- What it does: ends the outward stroke of a ball screw actuator if the limit switch fails, and carries the ring that centres the screw's free tip.
- Datum: the screw's 25 mm shoulder, z = 0, positive toward the tip.
- Screw tip: 15.97 mm seat to z = 11.2, then M16 thread to z = 34.8. A self-locking M16 nut, 19.6 high and 24 across flats, must fit on it fully.
- Ball nut: its flat nose, 25.1 bore and 38 outside, strikes at z = 0 with up to 32 kN.
- Centring ring: plastic, 25 bore, 34.6 outside, 9 long; it must not be clamped.
- The stop, its ring and the M16 nut run inside a rod with a 35 mm bore; the ball nut is fixed at the rod's rear end.
- Greased and enclosed.
- 4,000 needed each year.

A 32 kN blow on a small ring calls for strong steel, so this is 42CrMo4, turned from bar, reamed to 16 mm for the screw's seat and oiled.

The flange is 33.8 mm across: it clears the rod's bore by 0.6 mm all round and still offers the nut's nose about 350 mm², or 91 MPa. At 5 mm thick, it sees 82 MPa of shear where it meets the sleeve (2π × 12.42 × 5 = 390 mm²).

The sleeve in front of it is 24.84 mm across, so the plastic ring slips on. It is 9.2 mm long, 0.2 mm more than the ring, so the M16 nut clamps steel against the screw's shoulder and leaves the ring free. The whole piece is 14.2 mm long; with the 19.6 mm nut that makes 33.8 mm, inside the 34.8 mm of the tip.

The model, in CadQuery:

```python
"""Tip stop.

Here z = 0 is the sleeve's end, at the M16 nut, and z runs toward the screw's shoulder,
which the flange meets at z = 14.2: the opposite way to the brief's datum.
"""

import cadquery as cq

TIP_D = 16
ROD_BORE = 35
TIP_FLANGE = 5
TIP_SLEEVE = 25
TIP_GUIDE = 9
TIP_STOP = TIP_FLANGE + TIP_GUIDE + 0.2

sleeve = (
    cq.Workplane("XY")
    .circle(TIP_SLEEVE / 2 - 0.08)
    .extrude(TIP_STOP - TIP_FLANGE)
    .faces("<Z")
    .edges()
    .chamfer(0.5)
)

flange = (
    cq.Workplane("XY", origin=(0, 0, TIP_STOP - TIP_FLANGE))
    .circle(ROD_BORE / 2 - 0.6)
    .extrude(TIP_FLANGE)
    .edges("%CIRCLE")
    .chamfer(0.5)
)

result = (
    sleeve.union(flange)
    .faces(">Z")
    .workplane(origin=(0, 0, TIP_STOP))
    .hole(TIP_D)
    .edges("%CIRCLE")
    .edges(cq.selectors.RadiusNthSelector(0))
    .chamfer(0.3)
)
```
